A rover carries its battery in a box beside the crop row, and this cover closes the box on the row's side. From the middle of the opening, seen from the row:

- Box rim: 190 x 61 mm. M3 threads 84 mm to either side, 19 mm up and down, each in a stop 1.4 mm proud of the rim.
- Gasket: 2 mm foam, squeezed to 1.4, in strips 2.5 mm wide along the two long sides. It pushes back with about 0.05 MPa.
- On the left end sits a soil sensor of 95 g, 46 x 70 mm. Its own two screws run through it and the cover into the box's threads.
- Elsewhere nothing may stand out to catch leaves.
- Rain, spray, mud.
- 50 a year.

Only four screws hold this cover, 168 mm apart along its length, so stiffness sets the thickness. The gasket's long strips push with 0.25 N/mm. A 3 mm aluminium plate bows 5 x 0.25 x 168⁴ / (384 x 70,000 x 137) = 0.27 mm, less than half of the 0.6 squeeze. A 1.5 mm plate is an eighth as stiff and would give up most of the squeeze.

I laser-cut it from 5052, 190 x 61 to match the rim, and anodise it.

The two holes at the right end are countersunk, so their heads lie flush and leaves slide past. The 3 mm plate leaves 1.3 under the countersinks. At the left end the holes are plain 3.4, because the soil sensor covers them and its long screws clamp sensor and lid together. That saves two screws and two threads.

The model, in CadQuery:

```python
"""Lid."""

import cadquery as cq

BOX_L = 190
BOX_H = 61
LID_T = 3
LID_HOLES = [(x, y) for x in (-84, 84) for y in (-19, 19)]

lid = (
    cq.Workplane("XY")
    .box(BOX_L, BOX_H, LID_T, centered=(True, True, False))
    .faces(">Z")
    .workplane(origin=(0, 0, LID_T))
    .pushPoints(LID_HOLES[:2])
    .hole(3.4)
    .pushPoints(LID_HOLES[2:])
    .cskHole(3.4, 6.8, 90)
)

result = lid
```
